A small glazed display case carries a clock on its roof. This piece stands at each of its four corners, between a base and a ceiling 115 mm apart. Measure from the case's outer corner and from the base.

- Carry the clock's 15 N, if need be on one corner.
- On both sides, hold a 2 mm metal frame flush with the case's face, its edge 5.45 mm from the corner. Behind it goes a 3 mm pane, its front 2.3 mm behind the face and its edge 9.4 mm from the corner. Both slide in from below. At the two rear corners, a soldered door jamb fills the same room on one side.
- Stay out of the window, which begins 13 mm from the corner.
- Take an M3 screw at each end, 5.5 mm from both faces.
- Cast ornaments wrap the corner, with 1.3 mm of room for mouldings beneath. M2 screws pull them on along the diagonal from inside, at 14.5 and 94 mm; 1.2 mm pins locate them at 43 and 105 mm.
- The corner shows between them at 75 to 82 mm and needs decoration.
- Indoors; 160 a year.

Everything that holds frame and glass runs the full height, so it belongs in the section. The post is sawn from drawn brass C360, about 18 m a year, then drilled, tapped and gilt.

A 2.15 mm groove takes the frame, and its front lip laps the edge by 1.65 mm. Behind it a deeper recess takes the pane, and an inner lip laps the glass by 2.6 mm. That lip ends 12 mm from the corner, outside the window. Both grooves are open at the foot for sliding in.

The inner face is cut square to the diagonal, so the ornament screws enter it squarely, through 2.2 mm holes; the upper hole is countersunk. The section is symmetrical about that diagonal, so one post serves all corners.

The load decides nothing: 15 N on even 25 mm² is 0.6 MPa. Reeding fills the outer faces. Eleven V-nicks at 1.5 mm pitch bead the corner and run on beneath both ornaments, so no end shows.

The part in build123d (millimetres):

```python
"""Post. A reeded section with a groove for frame and pane to each side; its origin is the body's corner."""

from collections import namedtuple
from build123d import *

UP = (0, 0, 1)
DOWN = (0, 0, -1)
PITCH = {1.6: 0.35, 2: 0.4, 2.5: 0.45, 3: 0.5}  # ISO metric coarse threads
Bore = namedtuple("Bore", "kind at along d depth through", defaults=[False])  # kind: drill, ream, steady (reamed through both pieces), tap or sink
Z_BODY = 61
Z_TOP = 176
BODY_H = Z_TOP - Z_BODY
FRAME_T = 2
FRAME_GROOVE, GLASS_GROOVE, POST_SCREW_IN = 5.3, 9, 5.5  # from the body's corner
GLASS_T = 3
GLASS_IN = 2.3
POST_FACE = 8.6
Z_PEARLS, PEARLS, PEARL_PITCH, PEARL_NICK = 131, 11, 1.5, 0.4  # beading on the post's corner, between the mounts
Z_LOWER_SCREW, Z_UPPER_SCREW = 75.5, 155
Z_LOWER_PIN = 104
Z_UPPER_PIN = 166
MOUNT_PIN_D = 1.2
MOUNT_PIN_L = 4
DIAGONAL = Vector(1, 1, 0).normalized()


def drill(bores):
    """Cuts holes: blind ones end in the drill's point, and a thread has its core hole beyond it."""
    tools = []
    for b in bores:
        r, end = b.d / 2, b.depth
        side = [(0, -0.5), (r, -0.5), (r, end)]
        if b.kind == "sink":
            side = [(0, 0), (b.d, 0), (r, r), (r, end)]
        if b.kind == "tap" and not b.through:
            r, end = r - PITCH[b.d] / 2, end + 2 * PITCH[b.d]
            side += [(r, b.depth), (r, end)]
        side.append((0, end + 0.6 * r * (not b.through)))
        section = Face(Wire.make_polygon([(x, 0, z) for x, z in side]))
        tools.append(Plane(b.at, z_dir=b.along) * Solid.revolve(section, 360, Axis.Z))
    add(tools, mode=Mode.SUBTRACT)


POST_HOLES = [Bore("tap", (-POST_SCREW_IN, -POST_SCREW_IN, 0), UP, 3, 8), Bore("tap", (-POST_SCREW_IN, -POST_SCREW_IN, BODY_H), DOWN, 3, 7.5),
              Bore("drill", (-POST_FACE, -POST_FACE, Z_LOWER_SCREW - Z_BODY), DIAGONAL, 2.2, POST_FACE / DIAGONAL.X, True),
              Bore("sink", (-POST_FACE, -POST_FACE, Z_UPPER_SCREW - Z_BODY), DIAGONAL, 2.2, POST_FACE / DIAGONAL.X, True),
              *[Bore("drill", (0, 0, z - Z_BODY), -DIAGONAL, MOUNT_PIN_D + 0.15, MOUNT_PIN_L / 2 + 0.5) for z in (Z_LOWER_PIN, Z_UPPER_PIN)]]
machined = True

plate, glass, lip = -FRAME_T - 0.1, -GLASS_IN - GLASS_T - 0.2, -6.7
with BuildPart() as post:
    with BuildSketch():
        with BuildLine():
            Line((0, 0), (-0.8, 0.8))
            ThreePointArc((-0.8, 0.8), (-1.5, 1.05), (-2.2, 0.7))
            ThreePointArc((-2.2, 0.7), (-3.4, 0.2), (-4.7, 0.75))
            ThreePointArc((-4.7, 0.75), (-6, 1.2), (-7.1, 0.45))
            Polyline((-7.1, 0.45), (-7.1, 0.05), (-FRAME_GROOVE, 0.05), (-FRAME_GROOVE, plate), (-GLASS_GROOVE, plate), (-GLASS_GROOVE, glass),
                     (-GLASS_GROOVE - 3, glass), (-GLASS_GROOVE - 3, lip), (-2 * POST_FACE - lip, lip), (-POST_FACE, -POST_FACE))
            mirror(about=Plane((0, 0, 0), z_dir=(1, -1, 0)))
        make_face()
    extrude(amount=BODY_H)
    if machined:
        with BuildSketch(Plane((0, 0, Z_PEARLS - Z_BODY), x_dir=DIAGONAL, z_dir=(1, -1, 0))):
            with GridLocations(0, PEARL_PITCH, 1, PEARLS, align=Align.MIN):
                Polygon((-PEARL_NICK, 0), (0.2, -PEARL_NICK - 0.2), (0.2, PEARL_NICK + 0.2), align=None)
        extrude(amount=3, both=True, mode=Mode.SUBTRACT)
        drill(POST_HOLES)

result = post.part
```
